- The side wall of a narrow machine cabinet, one on each side; 400 a year.
- Datum: y from the cabinet's front, z from the floor.
- Roof, console slope and front are one bent 2 mm sheet. Its outside runs from (0, 110) up to (0, 905), on to (335, 1050) and back to (1506, 1050), with 4 mm outside bend radii. The wall closes its open side. The sheet is steel and can be welded.
- Two doors, 458 x 864 mm with 20 mm corners, are centred at y = 756 and 1255, z = 548.
- A third cover, 454 x 864 mm, is centred at y = 259, z = 548. Its upper front corner is cut off parallel to the slope.
- Each door needs a flat margin for a 10 mm foam seal and welded hinges, and weighs about 5 kg.
- Posts 30 mm wide stand behind y = 506 and 1005.
- Cardboard dust, indoors.

The wall is mostly doorway. What remains has to seal, carry hinges and keep the cabinet square. I cut it flat from 2 mm DC01, the same thickness as the roof strip, so the two weld evenly. The outline repeats the roof's outside, including the 4 mm radii at its bends, so the wall covers the strip's cut edge and lies flush with its outside.

Each rectangular opening is 398 x 804 mm. That leaves a 30 mm land under the door's edge all round, enough for the 10 mm seal and the hinge leaves. The strips between openings are 101 mm wide and lie over the posts, which stiffen them. The third opening follows its cover's sloping corner, but about 4° steeper: the land there narrows from 36 mm at the front to 20 mm at the top. That still takes the 10 mm seal, and no hinge sits there.

There are no bends and no holes for one side only, so the same blank serves left and right. Laser cutting makes the whole part in one step, and powder coating follows once the cabinet is welded.

The model, in FreeCAD:

```python
"""Side frame, drawn flat: x runs back from the cabinet's front, y up from the floor, and z is the thickness."""

import math
import FreeCAD as App
import Part
from FreeCAD import Vector

DECK_Z = 110
CAB_L = 1506
ROOF_Z = 1050
BROW_Z = 905
SLOPE_L = 335
SHEET = 2
BEND_R = 2
SLOPE = math.degrees(math.atan2(ROOF_Z - BROW_Z, SLOPE_L))
DOOR_R = 20
LAND = 30
DOOR_W, DOOR_H, DOOR_Z, DOOR_Y, SLOPE_DOOR_Y = 458, 864, 548, (756, 1255), 259
SLOPE_DOOR_DROP = 96


def polar(r, degrees):
    return r * math.cos(math.radians(degrees)), r * math.sin(math.radians(degrees))


def corners_of(w, h):
    return [(a * w / 2, b * h / 2) for a, b in ((1, -1), (1, 1), (-1, 1), (-1, -1))]


def hull(circles):
    """The face that a band round the circles (x, y, r; anticlockwise) encloses."""
    circles = [(Vector(x, y, 0), r) for x, y, r in circles]
    normals = []
    for (a, ra), (b, rb) in zip(circles, circles[1:] + circles[:1]):
        normals.append(math.degrees(math.atan2((b - a).y, (b - a).x) - math.acos((ra - rb) / (b - a).Length)))
    edges = []
    for k, (centre, r) in enumerate(circles):
        start, turn = normals[k - 1], (normals[k] - normals[k - 1]) % 360
        points = [centre + Vector(*polar(r, start + f * turn), 0) for f in (0, 0.5, 1)]
        edges.append(Part.Arc(*points).toShape())
        after, r_after = circles[(k + 1) % len(circles)]
        edges.append(Part.LineSegment(points[2], after + Vector(*polar(r_after, normals[k]), 0)).toShape())
    return Part.Face(Part.Wire(edges))


def rounded(w, h, r):
    """The corner circles of a rounded rectangle."""
    return [(*p, r) for p in corners_of(w - 2 * r, h - 2 * r)]


def plate(outline, t, cuts=()):
    """A flat piece on z = 0, with windows."""
    piece = outline.extrude(Vector(0, 0, t))
    for cut in cuts:
        piece = piece.cut(cut.extrude(Vector(0, 0, t)))
    return piece


SIDE_DOOR = rounded(DOOR_W, DOOR_H, DOOR_R)
_right, _top = DOOR_W / 2 - DOOR_R - 2, DOOR_H / 2 - DOOR_R
SLOPE_DOOR = [(_right, -_top, DOOR_R), (_right, _top, DOOR_R), (SLOPE_DOOR_DROP / math.tan(math.radians(SLOPE)) - _right, _top, DOOR_R),
              (-_right, _top - SLOPE_DOOR_DROP, DOOR_R), (-_right, -_top, DOOR_R)]  # its front end lies at -x


def opening(circles, x=0, y=0):
    """The frame's opening behind a door."""
    mid = [sum(c[k] for c in circles) / len(circles) for k in (0, 1)]
    pull = LAND - DOOR_R / 2
    return hull([(x + a - math.copysign(pull, a - mid[0]), y + b - math.copysign(pull, b - mid[1]), r / 2) for a, b, r in circles])


def side_frame_parts():
    """It covers the roof's cut edge, flush with its outside, and is welded there; the cabinet's long edges are sharp, not rounded"""
    r, tilt = BEND_R + SHEET, math.radians(SLOPE)
    corners = [(CAB_L - 1, DECK_Z + 1, 1), (CAB_L - 1, ROOF_Z - 1, 1), (SLOPE_L + r * math.tan(tilt / 2), ROOF_Z - r, r), (r, BROW_Z - r * math.tan(math.pi / 4 - tilt / 2), r), (1, DECK_Z + 1, 1)]
    return hull(corners), SHEET, [opening(SLOPE_DOOR, SLOPE_DOOR_Y, DOOR_Z), *(opening(SIDE_DOOR, y, DOOR_Z) for y in DOOR_Y)]


result = plate(*side_frame_parts())
Part.show(result)
```
